Carries a sprung finger on a gripper's jaw, and closes the finger's housing.

Origin: middle of the housing's mouth; x outward from the grip, z towards the fingertip, in mm.

- Jaw: a block from x −8 to 5, z −18.5 to −11, 26 wide. Its face at x 5 has M3 threads at y ±4.5, z −13.7, and slip holes for 3 mm pins at y ±9, z −15. The pins are pressed into this part.
- Housing: 28 × 38, corners R5, with M2.5 threads at x −9.6, y ±15.3.
- Guide rail: 9 wide, back at x −6, z −10 to 39, M3 threads at z 12 and 32. Its carriage, 20 wide and reaching to x 4, runs back to z −9.
- Finger slide: 24 wide, x 3 to 10, runs back to z −1.
- Two springs, 4.5 across, at x 7.6, y ±2.8, rest at z −8. Pins inside them stop the finger there.
- Load: 130 N along x at z 91, every pick.
- 6,000 a year.

The grip bends everything between finger and jaw, so jaw tab, lid and rail leg are one piece. Seen from the side they form one profile. It is extruded in 7075-T6, sawn to length and milled.

The leg is 5 mm thick and 21 mm wide. At its root the grip gives 130 × 91 / 87.5 = 135 MPa, and more at the R1.5 corner. That comes with every pick, which is why I don't use a softer aluminium.

The carriage has to run back past the lid. It does so in an open well, which the jaw then covers. The well lies in a block 32 mm wide, whose 4.6 mm side walls carry the moment past it to the 6 mm tab.

A slot 1 mm deep keeps the rail straight, and its screws are countersunk in the leg's back. The springs stand in pockets 8 mm deep, whose floors stop the pins. A shallow recess clears the slide's end.

The part in build123d (millimetres):

```python
"""Finger mount. Its tab is pinned and screwed to the jaw, its lid closes the housing, and its leg carries the guide's rail in a slot. Here the housing's mouth is at z = 133, and "top" and "rises" mean towards the jaw, along -z."""

from build123d import *

CLEAR = {2.5: 2.9, 3: 3.4, 4: 4.5, 6: 6.6, 8: 9}
SUNK_HEAD = {2.5: 5.6, 3: 6.72}
SINK = 0.05
DOWEL_GRIP = 0.03
BOX_X = 28
BOX_Y = 38
BOX_TOP = 133
BOX_CORNER = 5
LID = 6
LID_BEVEL = 1.5
BOX_SCREWS = [(-9.6, 15.3), (-9.6, -15.3)]
TAB_X = 5
TAB = 6
TAB_TOP = 114.5
MOUNT_SCREW_Y = 4.5
MOUNT_SCREW_Z = 119.3
MOUNT_ROOT = 1.5
TAB_WIDTH, TAB_CORNER, TAB_BACK_CORNER, TAB_STOCK = 32, 3, 8, 0.5  # tab and well are one block, whose side walls carry the grip's moment round the well
MOUNT_PIN = 3
MOUNT_PIN_Y = 9
MOUNT_PIN_Z = 118
LEG = 5
LEG_WIDTH = 21
LEG_CORNER = 2
LEG_END = 170
LEG_PAD = 141
WELL_TOP, WELL_WALL, WELL_WIDTH, WELL_CORNER, WELL_ROOT, WELL_PLAY = 123.5, 2, 22.8, 2.2, 1.4, 0.4  # the carriage rises through the lid into a well, which the jaw covers
RAIL_X = -6
RAIL_W = 9
RAIL_SCREWS = (145, 165)
CARRIAGE_H = 10
SLIDE_X = 5
SLIDE = 5
SLIDE_LEDGE = 2
SLIDE_W = 24
SLIDE_ROOM, SLIDE_ROOM_DEPTH = SLIDE + SLIDE_LEDGE + 1, 1.5  # in the lid, for the slide's end at full yield
SPRING_X = 7.6
SPRING_Y = 2.8
SPRING_D = 4.5
SPRING_POCKET = 8
BASE = (Align.CENTER, Align.CENTER, Align.MIN)
HANG = (Align.CENTER, Align.CENTER, Align.MAX)


def section(points):
    """Profile in the XZ plane, from corners (x, z) or (x, z, fillet)."""
    with BuildSketch(Plane.XZ) as half:
        with BuildLine():
            Polyline(*[p[:2] for p in points], close=True)
        make_face()
        for r, z, radius in (p for p in points if len(p) == 3):
            fillet(half.vertices().sort_by_distance((r, z, 0))[0], radius)
    return half.sketch


def drill(spots, d, z0, z1):
    with Locations(*[(x, y, min(z0, z1)) for x, y in spots]):
        Cylinder(d / 2, abs(z1 - z0), align=BASE, mode=Mode.SUBTRACT)


def across(x, points):
    """Places on a face at x that looks along +x, from (y, z)."""
    return [Plane((x, y, z), (0, 1, 0), (1, 0, 0)).location for y, z in points]


def bore_across(places, d, depth, align=BASE):
    with Locations(*places):
        Cylinder(d / 2, depth, align=align, mode=Mode.SUBTRACT)


LID_Z = BOX_TOP - LID
CARRIAGE_X = RAIL_X + CARRIAGE_H
SLIDE_MIDDLE = SLIDE_X + (SLIDE - SLIDE_LEDGE) / 2
WELL_BACK = RAIL_X - WELL_WALL
SPRINGS = [(SPRING_X, y * SPRING_Y) for y in (1, -1)]
MOUNT_HOLES = across(TAB_X, [(y * MOUNT_SCREW_Y, MOUNT_SCREW_Z) for y in (1, -1)])
MOUNT_PINS = across(TAB_X, [(y * MOUNT_PIN_Y, MOUNT_PIN_Z) for y in (1, -1)])
RAIL_HOLES = across(RAIL_X, [(0, z) for z in RAIL_SCREWS])


def mount_section():
    """The extrusion that the mount is cut from: tab, well, lid and leg. Tab and well have stock, and are milled all round."""
    x, back, well, face = BOX_X / 2, RAIL_X - LEG, WELL_BACK - TAB_STOCK, TAB_X + TAB + TAB_STOCK
    return section([(-x, LID_Z), (well, LID_Z, MOUNT_ROOT), (well, WELL_TOP), (TAB_X, WELL_TOP, MOUNT_ROOT), (TAB_X, TAB_TOP), (face, TAB_TOP), (face, LID_Z, MOUNT_ROOT), (x, LID_Z), (x, BOX_TOP),
                    (RAIL_X, BOX_TOP, MOUNT_ROOT), (RAIL_X, LEG_PAD - 1), (RAIL_X + 1, LEG_PAD), (RAIL_X + 1, LEG_END), (back, LEG_END), (back, BOX_TOP, MOUNT_ROOT), (-x, BOX_TOP)])


with BuildPart() as lid:
    with BuildSketch(Plane.XY.offset(LID_Z)):
        RectangleRounded(BOX_X, BOX_Y, BOX_CORNER)
    extrude(amount=LID)
    chamfer(lid.faces().sort_by(Axis.Z)[0].edges(), LID_BEVEL)
with BuildPart() as mount:
    with Locations((0, 0, LID_Z)):
        Box(BOX_X, BOX_Y, LID, align=BASE)
    # on one side the block of tab and well, rounded clear of the housing's screws; on the other the leg
    for z, end, back, width, corner in ((LID_Z, TAB_TOP, WELL_BACK, TAB_WIDTH, TAB_BACK_CORNER), (BOX_TOP, LEG_END, RAIL_X - LEG, LEG_WIDTH, LEG_CORNER)):
        with BuildSketch(Plane.XY.offset(z)) as plan:
            with Locations((back, 0)):
                Rectangle(TAB_X + TAB - back, width, align=(Align.MIN, Align.CENTER))
            fillet(plan.vertices().group_by(Axis.X)[0], corner)
            fillet(plan.vertices().group_by(Axis.X)[-1], TAB_CORNER)
        extrude(amount=end - z)
    fillet([edge for face in mount.faces().filter_by(Plane.XY) for wire in face.inner_wires() for edge in wire.edges()], MOUNT_ROOT)
    extrude(mount_section(), BOX_Y / 2, both=True, mode=Mode.INTERSECT)
    with Locations((0, 0, LID_Z)):
        Box(BOX_X, BOX_Y, LID, align=BASE, mode=Mode.SUBTRACT)
    add(lid.part)
    with Locations((RAIL_X, 0, LEG_END)):
        Box(1, RAIL_W + 0.03, LEG_END - LEG_PAD + 1, align=(Align.MIN, Align.CENTER, Align.MAX), mode=Mode.SUBTRACT)
    with BuildSketch(Plane.XY.offset(WELL_TOP - MOUNT_ROOT)):  # beside the rail it leaves the leg its root
        for near, width in ((RAIL_X + WELL_ROOT, WELL_WIDTH), (RAIL_X, RAIL_W + 2 * WELL_CORNER)):
            with Locations((near, 0)):
                RectangleRounded(CARRIAGE_X + WELL_PLAY - near, width, WELL_CORNER, align=(Align.MIN, Align.CENTER))
    extrude(amount=BOX_TOP + 2 * MOUNT_ROOT - WELL_TOP, mode=Mode.SUBTRACT)
    with BuildSketch(Plane.XY.offset(BOX_TOP)):
        with Locations((SLIDE_MIDDLE, 0)):
            SlotCenterToCenter(SLIDE_W, SLIDE_ROOM, rotation=90)
    extrude(amount=-SLIDE_ROOM_DEPTH, mode=Mode.SUBTRACT)
    drill(BOX_SCREWS, CLEAR[2.5], LID_Z, BOX_TOP)
    drill(SPRINGS, SPRING_D + 0.3, BOX_TOP - SPRING_POCKET, BOX_TOP)
    bore_across(MOUNT_HOLES, CLEAR[3], TAB)
    bore_across(MOUNT_PINS, MOUNT_PIN - DOWEL_GRIP, TAB)
    bore_across(RAIL_HOLES, CLEAR[3], LEG, HANG)
    with Locations(*[hole * Pos(0, 0, -LEG) for hole in RAIL_HOLES]):
        Cone(SUNK_HEAD[3] / 2 + SINK, 0, SUNK_HEAD[3] / 2 + SINK, align=BASE, mode=Mode.SUBTRACT)

result = mount.part
```
